A jaw of an underwater grab hangs from a bar made in two halves that clamp its tines; this is the outer half. Measure from the pivot axis, midway along the bar. Seven 8 mm rods at 42 mm pitch leave downward, each with a head 11 mm across between 8 and 11 mm below the axis. At each end, 135 mm out, a flanged bush 10 mm across and 10 mm long sits on the axis, half in each part. The inner half is 9.4 mm thick. Tapping screws 2.9 x 16 mm come through it midway between the rods, six at 21 mm below the axis and two, in the outermost gaps, 6 mm above it. A snagged rod levers on the bar with up to 240 N, and a bush takes up to 370 N. It works in sandy sea water; 50 a year.

HDPE takes up almost no water, does not corrode and holds a tapping screw, so the half is milled from sheet with no inserts.

It is 270 x 45 x 9.4 mm. The seven grooves are 8.1 mm round but only 3.9 mm deep. Two halves thus close on an 8 mm rod with 0.2 mm still open between them, and the screws squeeze the rods, not the joint.

A cross pocket 3.2 mm wide holds each 3 mm head and stops the rod from sliding down. Below it about 19 mm of groove takes the levering: 240 N over 19 x 8 mm is 1.6 MPa. The bush seats are half-round and 12 mm deep, with a ball-shaped end beyond that. At 370 N they carry about 4 MPa.

The screws have 2.2 mm pilot holes, 7.5 mm deep. With 6.4 mm of screw in this half, neither hole nor tip breaks through the outer face.

CAD program (build123d, mm):

```python
"""Outer hinge bar."""

from build123d import *

TINES = 7
TINE_PITCH = 42
TINE_D = 8
TINE_START = 8
TINE_HEAD_H = 3
BAR_L, BAR_H, BAR_T, BAR_TOP = 270, 45, 19, 15
BAR_GAP, GROOVE_D = 0.2, 8.1  # each bar is two halves that squeeze the tines
HALF_T = (BAR_T - BAR_GAP) / 2
POCKET_L = 14.6
HEAD_SLOT = 3.2
HEAD_SLOT_DEEP = 5.6
PIVOT_BUSH = 10
PIVOT_SEAT = 12
TINE_Y = [(k - (TINES - 1) / 2) * TINE_PITCH for k in range(TINES)]
GAP_Y = [y + TINE_PITCH / 2 for y in TINE_Y[:-1]]
HINGE_SCREWS = [(y, -21) for y in GAP_Y] + [(GAP_Y[0], 6), (GAP_Y[-1], 6)]
PILOT = 2.2
PILOT_DEEP = 7.5
UP, DOWN = (Align.CENTER, Align.CENTER, Align.MIN), (Align.CENTER, Align.CENTER, Align.MAX)
X = Vector(1, 0, 0)
Y = Vector(0, 1, 0)


def facing(point, way):
    """A place whose z points that way."""
    return Location(Plane(Vector(point), z_dir=Vector(way)))


def hole(d, depth):
    Cylinder(d / 2, depth, align=DOWN, mode=Mode.SUBTRACT)


GROOVE_Z = BAR_GAP / 2 + (GROOVE_D - TINE_D) / 2  # the grooves' axis above the joint face
HEAD_SLOT_Y = -TINE_START - TINE_HEAD_H + HEAD_SLOT / 2


def bar_half(top, groove_top, pocket_y, pocket_w, pocket_deep):
    """Half a bar, with its joint face on z = 0. Each tine has a groove, and a pocket across it that keeps it from sliding."""
    with Locations((0, top - BAR_H / 2, 0)):
        Box(BAR_L, BAR_H, HALF_T, align=DOWN)
    with Locations(*[facing((x, groove_top, GROOVE_Z), Y) for x in TINE_Y]):
        hole(GROOVE_D, BAR_H + 2)
    with BuildSketch(mode=Mode.PRIVATE) as pockets:
        with Locations(*[(x, pocket_y) for x in TINE_Y]):
            SlotOverall(POCKET_L, pocket_w)
    extrude(pockets.sketch, -pocket_deep, mode=Mode.SUBTRACT)


screw_d = PILOT
screw_depth = PILOT_DEEP

with BuildPart() as half:
    bar_half(BAR_TOP, HEAD_SLOT_Y, HEAD_SLOT_Y, HEAD_SLOT, HEAD_SLOT_DEEP)
    with Locations(*[facing((s * (BAR_L / 2 - PIVOT_SEAT), 0, BAR_GAP / 2), X * s) for s in (1, -1)]):  # seats of the pivot bushes
        Cylinder(PIVOT_BUSH / 2, PIVOT_SEAT, align=UP, mode=Mode.SUBTRACT)
        Sphere(PIVOT_BUSH / 2, mode=Mode.SUBTRACT)
    with Locations(*HINGE_SCREWS):
        hole(screw_d, screw_depth)

result = half.part
```
